This is the upright of a robot arm's base, 338 mm tall between a foot plate and a top plate; 1,200 a year. Measure from the shoulder axis (x forward) and the lower end. Both plates have M8 clearance holes at x 92, y ±39.5 and at x 40, -40 and -120, y ±77, plus 5 mm dowel seats at (-130.5, 40) and (95.5, 0). A 142 mm round reducer and an 80 mm square motor hang inside, on the axis. The flat back, at x -135, carries a cover plate on M4 screws at y ±72, heights 35, 107, 181 and 229, behind which hands must reach the cables. It also carries a cable neck on M6 screws at y ±22, heights 279 and 325, with a 31 x 39 mm cable window centred at 302, and an M4 cable clamp at 257.5. The arm brings 580 N m of tilting and 390 N m of twist.

The screws and dowels stand in the same places at both ends, which suits an extrusion in 6063-T6, with both ends milled. The section is 235 x 170 mm with 9 mm side and rear walls. Solid ribs run the full height where the M8 screws go, so both ends are simply tapped, 18 mm deep. The ribs stay about 4 mm clear of the reducer.

The rear opening is 124 x 230 mm, which leaves an open section there. Even if it were open over the whole height, 390 N m would give 390,000 × 9 / (606 × 9³ / 3) = 24 MPa, which is low for this alloy. The 9 mm rear wall also takes the M6 threads right through.

Two hollow ribs on each side carry the fixture's tie rods while the ends are faced, and are sunk at both ends for the rods' heads. The front corners are chamfered 40 mm. Dowel holes are reamed for a press fit, so the pins stay in the column.

The model, in build123d:

```python
"""Column. An extruded tube with screw ribs; its origin is on the shoulder axis, at its lower end.
The heights listed for its back count from the foot plate's underside, FOOT_T lower."""

import math
from build123d import *

PITCH = {3: 0.5, 4: 0.7, 5: 0.8, 6: 1, 8: 1.25, 10: 1.5}
TAP_DRILL = {3: 2.5, 4: 3.3, 5: 4.2, 6: 5, 8: 6.8, 10: 8.5}
CLEAR = {3: 3.4, 4: 4.5, 5: 5.5, 6: 6.6, 8: 9, 16: 17.5}
REAM_STOCK, REAM_UNDER = 0.2, 1  # a reamer's drill is so much smaller, and goes so much deeper
DRILL_POINT = 118
DOWEL_PRESS = 0.02
THREAD = {3: 8, 4: 9, 6: 12, 8: 18}  # depth of blind threads
FOOT_T = 20
COL_FRONT, COL_REAR, COL_W, COL_CHAMFER, COL_H = 100, -135, 170, 40, 338
COL_WALL = 9
COL_BORE = [(83, 32), (83, 47), (54, 76), (49, 68), (31, 68), (26, 76), (-26, 76), (-31, 68), (-49, 68), (-54, 76), (-104, 76), (-111, 66), (-126, 66)]  # half the hollow, round its screw ribs
COL_NOSE_RIB, COL_BORE_R = (91, 27), 2
COL_SCREWS = [(x, s * y) for x, y in ((92, 39.5), (40, 77), (-40, 77), (-120, 77)) for s in (1, -1)]
COL_TIES = [(x, s * y) for x, y in ((65, 58), (-75, 71)) for s in (1, -1)]  # hollow ribs that take the fixture's tie rods while the ends are faced
COL_TIE_RIB, COL_TIE_SINK = (13, 6.6), (14, 8)  # outside and bore; room for the rods' heads at each end
COL_DOWEL, COL_DOWELS, COL_DOWEL_DEPTH = 5, [(-130.5, 40), (95.5, 0)], 9  # at both ends of the column
REAR_WINDOW, REAR_WINDOW_Z = (124, 230), 147
REAR_SCREWS = [(s * 72, z) for z in (55, 127, 201, 249) for s in (1, -1)]
CLAMP_Z = (277.5, 238)
NECK_SCREWS = [(s * 22, z) for z in (299, 345) for s in (1, -1)]
NECK_WINDOW, NECK_WINDOW_Z, WINDOW_R = (31, 39), 322, 7
DOWN = (Align.CENTER, Align.CENTER, Align.MAX)
FLIP = Rot(180, 0, 0)


def tan(a):
    return math.tan(math.radians(a))


def both_sides(half):
    """A whole outline from its half at +y."""
    return [*half, *[(x, -y) for x, y in half[::-1]]]


def on(plane, places):
    """Locations on a plane, or at a height."""
    plane = plane if isinstance(plane, Plane) else Plane.XY.offset(plane)
    return [plane.location * Pos(*p) for p in places]


def underside(z):
    """The plane at z that looks down; its y is the piece's -y."""
    return Plane((0, 0, z), (1, 0, 0), (0, 0, -1))


def bore(places, d, depth):
    """Flat-bottomed holes, each down the -z of its place."""
    with Locations(*places):
        Cylinder(d / 2, depth, align=DOWN, mode=Mode.SUBTRACT)


def tapped(places, d, depth=None, through=False):
    """Threads at the major diameter; a blind one is drilled three pitches deeper."""
    depth = depth or THREAD[d]
    bore(places, d, depth)
    if not through:
        bore(places, TAP_DRILL[d], depth + 3 * PITCH[d])


def reamed(places, d, depth, over):
    """Blind holes for dowels of diameter d, reamed so much over it."""
    bore(places, d + over, depth)
    bore(places, d - REAM_STOCK, depth + REAM_UNDER)


def turned(profile):
    """A solid of revolution about z from its half section: radius, z."""
    return Solid.revolve(Face(Wire.make_polygon([(r, 0, z) for r, z in profile])), 360, Axis.Z)


COL_OUTLINE = both_sides([(COL_FRONT, COL_W / 2 - COL_CHAMFER), (COL_FRONT - COL_CHAMFER, COL_W / 2), (COL_REAR, COL_W / 2)])
COL_HOLLOW = both_sides([COL_NOSE_RIB, *COL_BORE])


def rear_face(x, z=0):
    """The plane at x that looks to the rear: its x is the base's y, its y points down from z."""
    return Plane((x, 0, z), (0, 1, 0), (-1, 0, 0))


def on_rear(x, places, z=0):
    """Locations, given as y and z of the base, on the face at x that looks to the rear."""
    return on(rear_face(x, z), [(y, -h) for y, h in places])


def column_section():
    with BuildSketch() as section:
        Polygon(*COL_OUTLINE, align=None)
        Polygon(*COL_HOLLOW, align=None, mode=Mode.SUBTRACT)
        with Locations(*COL_TIES):
            Circle(COL_TIE_RIB[0] / 2)
        fillet(section.face().inner_wires()[0].edges().filter_by(GeomType.LINE).vertices(), COL_BORE_R)
        with Locations(*COL_TIES):
            Circle(COL_TIE_RIB[1] / 2, mode=Mode.SUBTRACT)
    return section.sketch


COL_DOWEL_PLACES = on(COL_H, COL_DOWELS), [Pos(x, y) * FLIP for x, y in COL_DOWELS]
COL_CLAMP_HOLE = on_rear(COL_REAR, [(0, CLAMP_Z[0])], -FOOT_T)[0]

with BuildPart() as column:
    extrude(column_section(), amount=COL_H)
    tapped(on(COL_H, COL_SCREWS) + on(underside(0), COL_SCREWS), 8)
    r, deep = COL_TIE_SINK[0] / 2, COL_TIE_SINK[1]
    with Locations(*on(COL_H, COL_TIES), *on(underside(0), COL_TIES)):
        add(turned([(0, 0), (r, 0), (r, -deep), (0, -deep - r / tan(DRILL_POINT / 2))]), mode=Mode.SUBTRACT)
    reamed(COL_DOWEL_PLACES[0] + COL_DOWEL_PLACES[1], COL_DOWEL, COL_DOWEL_DEPTH, -DOWEL_PRESS)
    for size, z in ((REAR_WINDOW, REAR_WINDOW_Z), (NECK_WINDOW, NECK_WINDOW_Z)):
        with BuildSketch(rear_face(COL_REAR, z - FOOT_T)):
            RectangleRounded(*size, WINDOW_R)
        extrude(amount=-COL_WALL, mode=Mode.SUBTRACT)
    tapped(on_rear(COL_REAR, REAR_SCREWS, -FOOT_T), 4)
    tapped(on_rear(COL_REAR, NECK_SCREWS, -FOOT_T), 6, COL_WALL, through=True)
    bore([COL_CLAMP_HOLE], CLEAR[4], COL_WALL)

result = column.part
```
